- Keeps spray out of a drone's electronics, along one side of the joint between the nose shell's rear edge and a flat wall.
- Datum: the body's mid-plane (x = 0) and the wall's mid-height (z = 0).
- The shell's edge is about 2 mm thick, and 2.7 to 3 mm along its upright side. Its outside runs at x = 72 between z = -39 and 39, then slopes in to x = 64.2 at z = ±47.7, and continues inward along those levels.
- Gap between edge and wall: 1.3 mm, set by other parts.
- At top and bottom it must meet two other seals, whose inner edges lie at x = 54 (top) and x = 59 (bottom).
- The left side is the mirror image.
- Jets of water outside, -20 to 50 °C; the nose comes off for repairs.
- 200 a year.

The shell's edge is thin and would bow away from a hard seal, so the seal must be soft. I take closed-cell foam 2 mm thick. In the 1.3 mm gap it is squeezed by 35%, which leaves some travel for uneven printed edges.

The band is 3 mm wide, as much as the edge at its thickest, so it still seals on most of the edge if it is stuck on slightly out of place. Its outside follows the shell. Both ends turn inward and run to x = 54 and x = 59, where they close the corners against the neighbouring seals.

It is flat and cut by laser from sheet, so no tool is needed, and the same piece turned over serves the left side.

The part in CadQuery (millimetres):

```python
"""Cheek gasket for the right side, drawn flat: x runs out from the body's mid-plane, and y up from the wall's mid-height (the brief's z)."""

import cadquery as cq

DECK_Z = 286
ROOF_Z = 384
GASKET_T = 2
GASKET_GAP = 1.3
GASKET_W = 3
BULKHEAD_Y = 45
BULKHEAD_T = 3
PACK_X = (4.5, 72)
PACK_Z = 335
NOSE_Y = BULKHEAD_Y + BULKHEAD_T
NOSE_ROWS = [(DECK_Z, [(63, NOSE_Y), (64, 93), (45, 125), (30, 133)]), (DECK_Z + 10, [(72, NOSE_Y), (66, 96), (46, 127), (30, 136)]),
             (ROOF_Z - 10, [(72, NOSE_Y), (62, 104), (46, 128), (30, 136)]), (ROOF_Z, [(63, NOSE_Y), (55, 104), (43, 126), (29, 136)])]
DECK_SEAL = [(62, BULKHEAD_Y), (62, 60), (64, 93), (45, 125), (29.3, 130.7)]
BROW_SEAL = [(57, BULKHEAD_Y), (53, 104), (43, 126), (29, 136)]


side, end, knee = PACK_X[1], ROOF_Z - PACK_Z - GASKET_GAP, NOSE_ROWS[2][0] - PACK_Z
slope = side - (end - knee) * 0.9
halves = [[(side, up * knee), (slope, up * end), (x, up * end), (x, up * (end - GASKET_W)), (slope - 1.5, up * (end - GASKET_W)), (side - GASKET_W, up * (knee - 1.2))]
          for up, x in ((1, BROW_SEAL[0][0] - GASKET_W), (-1, DECK_SEAL[0][0] - GASKET_W))]
gasket = cq.Workplane("XY").polyline([*halves[0], *reversed(halves[1])]).close().extrude(GASKET_T)

result = gasket
```
